A bench robot stands on a welded steel pedestal, and this part closes the pedestal's upper end and carries the robot. Datum: the centre of its upper face.

- Above: a flat steel plate, 235 mm square and 29 mm thick, held by four M12 × 45 screws on a 195 mm square. They enter from above, and nobody can reach the underside once the pedestal is on its bench.
- Below: a steel drum, 380 mm outside and 6 mm thick, to which the part is welded all round.
- Load: about 65 kg of robot and payload, and an overturning moment of 1,500 N m when the arm runs into its end stops.
- Place: a wet workshop; it will be painted with the pedestal.
- Room: up to 450 mm across.
- Number: 400 a year.

The screws have no nuts, so the part itself must be thick enough to tap. The plate above uses 29 mm of each 45 mm screw, and 16 mm are left for thread. I take S235 plate 20 mm thick, tapped right through. It welds readily to the drum.

At 1,500 N m along a diagonal, one screw pulls 1,500 / 0.276 = 5.4 kN. The screws stand 46 mm inside the drum's wall. If the load spreads over twice that width, the plate bends with 5,400 × 46 / (92 × 20² / 6), about 40 MPa, which is low.

The disc is 405 mm across, so 12.5 mm stands out beyond the drum and gives the outside fillet weld a ledge. A 150 mm hole in the middle, inside the screws and covered by the robot's plate, saves 2.8 kg. The outline and hole are laser-cut. The four M12 holes are then drilled and tapped in a jig, so that every robot fits every pedestal.

The part in build123d (millimetres):

```python
"""Pedestal top. z = 0 is the lower face, on the drum; the brief's datum is the centre of the upper face, at z = 20."""

from types import SimpleNamespace as Sizes
from build123d import *

def corners(x0, x1, y0, y1):
    return [(x0, y0), (x1, y0), (x1, y1), (x0, y1)]


def square(w, h=None):
    return corners(-w / 2, w / 2, -(h or w) / 2, (h or w) / 2)


PITCH = {3: 0.5, 4: 0.7, 5: 0.8, 6: 1, 8: 1.25, 10: 1.5, 12: 1.75}
TAP_DRILL = {3: 2.5, 4: 3.3, 5: 4.2, 6: 5, 8: 6.8, 10: 8.5, 12: 10.2}
TOP_D = 405
TOP_T = 20
TOP_HOLE = 150
FIXING_BOLTS = square(195)


def level(z, out=1):
    return Plane((0, 0, z), (1, 0, 0), (0, 0, out))


def spun(points):
    """A profile (r, z) turned about z."""
    return Solid.revolve(Face(Wire.make_polygon([(r, 0, z) for r, z in points])), 360, Axis.Z)


CUTS = []
MIDDLE = ((0, 0),)


def cut(kind, plane, tool, at=MIDDLE, **sizes):
    CUTS.append(Sizes(kind=kind, plane=plane, at=list(at), **sizes))
    add([plane.location * Pos(x, y) * tool for x, y in at], mode=Mode.SUBTRACT)


def tap(plane, at, m, depth):
    r, deep = TAP_DRILL[m] / 2, depth + 2 * PITCH[m]
    cut("tap", plane, spun([(0, -deep - 0.36 * r), (r, -deep), (r, -depth), (m / 2, -depth), (m / 2, 0), (0, 0)]), at, m=m, depth=depth, deep=deep)


def tube(outer, inner, height):
    with BuildPart() as piece:
        with BuildSketch():
            Circle(outer / 2)
            Circle(inner / 2, mode=Mode.SUBTRACT)
        extrude(amount=height)
    return piece.part


with BuildPart() as top:
    add(tube(TOP_D, TOP_HOLE, TOP_T))
    tap(level(TOP_T), FIXING_BOLTS, 12, TOP_T + 4)

result = top.part
```
